- Job: close the rear of a mains vacuum pump's case, carry the mains inlet and pass cooling air.
- Datum: x from the middle, z up from the bench, depth from the shells' rear end.
- Two shells, seam at z 36, which the cap must line up: outside 90 mm wide, z 3 to 106; inside 85 mm wide, z 5.5 to 103. They take 2.9 mm tapping screws at x ±40, z 19 and 89.
- C14 inlet at x 0, z 19.5: cut-out 31.2 × 27.2 mm, flange 34 × 30 mm, catches for a 2 mm panel. Plugging in pushes with about 30 N.
- Fan: 62 mm, axis at x 0, z 68, blades 3.9 to 15.1 mm inside the shells. Loose leads nearby must not reach it.
- IP20: a 12.5 mm probe stays out.
- Room outward: 24 mm.
- 5 to 40 °C, wiped with 70% ethanol.
- 5,000 a year.

Mains wiring lies behind this cap, so it is moulded in flame-retardant PC-ABS V0. Wiping with ethanol still has to be tested on it. The inlet's catches need a 2 mm panel, and the other main walls follow that thickness.

- **Inlet seat:** the face is bowed to a radius of 150 mm. At the flange's edge, 17 mm from the middle, it falls away by 1 mm, so the inlet gets a flat seat.
- **Grille:** a 64 mm opening on the fan's axis. Seven louvres, 1.6 mm thick and 8.5 mm apart, leave gaps of 6.9 mm, well under the probe's 12.5 mm. Two upright bars tie them together.
- **Fan ring:** 65 mm inside, at least 1.4 mm clear of the blades. It reaches 16 mm into the case, past the blades' far edge, so it ducts the air and keeps the leads out.
- **Alignment:** eight ribs reach 3 mm into the shells, 0.1 mm from their inner faces, and bring both into line.

CAD program (CadQuery, mm):

```python
"""Rear cap: y is the height over the bench, z = 0 lies on the shells' rear end and z points out of the case."""

from math import radians, tan
import cadquery as cq

DRAFT = 1
SNUG = 0.1
WIDTH = 90
FLOOR = 3
TOP = 106
WALL = 2.5
CORNER = 2.5
HEIGHT, MIDDLE = TOP - FLOOR, (TOP + FLOOR) / 2
CAP_SCREW_X, CAP_SCREW_Z = 40, (19, 89)
ROOF_T = 3
CROWN, BOW_R, CAP_EDGE, CAP_SIDE, CAP_WALL, RECESS = 11.5, 150, 2, 3, 2, 2
PANEL_TOP, BROW = 35.5, 100.5
AXIS_Z, GRILLE_D, BAR_X, BAR_W = 68, 64, 16.5, 2
LOUVRES, LOUVRE_PITCH, LOUVRE_T = 7, 8.5, 1.6
CAP_SEAT, CAP_CBORE, CAP_HOLE = 3.5, 7, 3.6
PANEL_Z = 19.5
INLET_SEAT = 9.5
INLET_CUTOUT = (31.2, 27.2)
LOCATOR, LOCATOR_L, LOCATOR_X, LOCATOR_Z = (1.5, 4), 3, 31, (28, 50)  # ribs that reach into both shells
SHROUD_D, SHROUD_T, SHROUD_L = 65, 1.4, 16  # a ring round the fan ducts the air and keeps the leads off the blades
CAP_SCREWS = [(side * CAP_SCREW_X, z) for z in CAP_SCREW_Z for side in (-1, 1)]


def downward(body, z):
    """A body that stands on z = 0, turned over to hang from height z; y stays, x is mirrored."""
    return body.rotate((0, 0, 0), (0, 1, 0), 180).translate((0, 0, z))


def turned(points):
    """A body of revolution about z from its half section (r, z)."""
    return cq.Workplane("XZ").polyline(points).close().revolve(360, (0, 0, 0), (0, 1, 0))


def at_screws(body):
    """The same body at each of the cap's screws."""
    shape = body.val()
    return cq.Workplane("XY").pushPoints(CAP_SCREWS).eachpoint(lambda loc: shape.moved(loc))


def rounded_block(width, height, radius, amount):
    """A drafted block with rounded corners about the middle of the cap."""
    outline = cq.Sketch().rect(width, height).vertices().fillet(radius)
    return cq.Workplane("XY", origin=(0, MIDDLE, 0)).placeSketch(outline).extrude(amount, taper=DRAFT)


def bow(depth):
    """All that lies behind a cap's bowed face by more than depth."""
    return (
        cq.Workplane("XZ", origin=(0, MIDDLE + HEIGHT, CROWN - BOW_R))
        .circle(BOW_R - depth)
        .extrude(2 * HEIGHT)
    )


def locators(grow=0):
    thick, long = LOCATOR[0] + 2 * grow, LOCATOR[1] + 2 * grow
    return (
        cq.Sketch()
        .push([(side * (WIDTH / 2 - WALL), z) for side in (-1, 1) for z in LOCATOR_Z])
        .rect(long, thick)
        .push([(side * LOCATOR_X, z) for side in (-1, 1) for z in (FLOOR + WALL, TOP - ROOF_T)])
        .rect(thick, long)
    )


def cap_room(seat):
    """The hollow behind a cap, which leaves an even wall under the grille, the panel and its flat seat."""
    boss = CAP_CBORE / 2 + 1.5
    bosses = at_screws(turned([(0, 0), (boss, 0), (boss + CROWN * tan(radians(DRAFT)), CROWN), (0, CROWN)]))
    inside = rounded_block(WIDTH - 2 * WALL, HEIGHT - 2 * WALL, 1, CROWN).cut(bosses)
    grille = inside.intersect(bow(RECESS + CAP_WALL))
    panel = (
        cq.Workplane("XY", origin=(0, PANEL_TOP - CAP_WALL - HEIGHT / 2, 0))
        .rect(2 * WIDTH, HEIGHT)
        .extrude(seat - CAP_WALL, taper=DRAFT)
    )
    room = inside.intersect(panel).intersect(bow(CAP_WALL)).union(grille)
    ribs = (
        cq.Workplane("XY")
        .placeSketch(locators(CROWN * tan(radians(DRAFT / 2))))
        .extrude(CROWN, taper=DRAFT / 2)
    )
    return room.cut(downward(ribs, CROWN))


def louvred_cap():
    """The cap's outside: a bowed plate with grooves between its louvres and a round grille."""
    louvres = [AXIS_Z + LOUVRE_PITCH * (k - (LOUVRES - 1) / 2) for k in range(LOUVRES)]

    # stands behind the grooves, open between the bars of the grille
    tip_y = (louvres[-1] - louvres[0] + 6) / 2
    openings = (
        cq.Sketch()
        .push([(0, AXIS_Z)])
        .circle(GRILLE_D / 2)
        .push([(side * BAR_X, AXIS_Z) for side in (-1, 1)])
        .rect(BAR_W, GRILLE_D, mode="s")
        .push([(i * (BAR_X + 3), AXIS_Z + j * tip_y) for i in (-1, 1) for j in (-1, 1)])
        .rect(6, 6, mode="s")
        .clean()
    )
    wall = bow(RECESS).cut(
        downward(cq.Workplane("XY").placeSketch(openings).extrude(CROWN, taper=DRAFT), CROWN)
    )

    strips = (
        cq.Sketch()
        .push([(0, (PANEL_TOP + BROW) / 2)])
        .rect(WIDTH + 10, BROW - PANEL_TOP)
        .push([(0, z) for z in louvres])
        .rect(WIDTH + 20, LOUVRE_T, mode="s")
    )
    grooves = downward(
        cq.Workplane("XY").placeSketch(strips).extrude(CROWN, taper=DRAFT), CROWN + 0.5
    ).cut(wall)

    cap = (
        rounded_block(WIDTH, HEIGHT, CORNER, CROWN + 1)
        .intersect(bow(0))
        .faces(">Z")
        .edges()
        .fillet(CAP_EDGE)
    )
    for side in (-1, 1):  # both upright edges are bevelled
        bevel = (
            cq.Workplane("XZ")
            .polyline([
                (side * (WIDTH / 2 + 1.2 * CAP_SIDE), 0),
                (side * (WIDTH / 2 - 1.2 * CROWN), CAP_SIDE + CROWN),
                (side * (WIDTH / 2 + 1.2 * CAP_SIDE), CAP_SIDE + CROWN),
            ])
            .close()
            .extrude(-2 * TOP)
        )
        cap = cap.cut(bevel)

    ribs = (
        locators()
        .push([(0, (FLOOR + WALL + TOP - ROOF_T) / 2)])
        .rect(WIDTH - 2 * (WALL + SNUG), HEIGHT - WALL - ROOF_T - 2 * SNUG, mode="i")
    )
    cap = cap.union(downward(cq.Workplane("XY").placeSketch(ribs).extrude(LOCATOR_L, taper=3), 0))
    cap = cap.cut(grooves)
    screw = turned([
        (0, 0),
        (CAP_HOLE / 2, 0),
        (CAP_HOLE / 2, CAP_SEAT),
        (CAP_CBORE / 2, CAP_SEAT),
        (CAP_CBORE / 2 + 0.1, CAP_SEAT + 5),
        (0, CAP_SEAT + 5),
    ])
    return cap.cut(at_screws(screw))


inner, outer, lean = SHROUD_D / 2, SHROUD_D / 2 + SHROUD_T, (SHROUD_L + CROWN) * tan(radians(DRAFT / 2))
shroud = (
    turned([(inner, -SHROUD_L), (outer, -SHROUD_L), (outer + lean, CROWN), (inner - lean, CROWN)])
    .translate((0, AXIS_Z, 0))
    .intersect(bow(RECESS + CAP_WALL / 2))
)

# a flat seat for the mains inlet
inlet_seat = (
    cq.Workplane("XY", origin=(0, 0, INLET_SEAT))
    .box(WIDTH, PANEL_TOP + 0.5, CROWN, centered=(True, False, False))
)
inlet_cutout = (
    cq.Workplane("XY", origin=(0, PANEL_Z, INLET_SEAT - CAP_WALL))
    .box(*INLET_CUTOUT, CAP_WALL, centered=(True, True, False))
)
cap = louvred_cap().cut(inlet_seat).cut(cap_room(INLET_SEAT)).cut(inlet_cutout).union(shroud)

result = cap
```
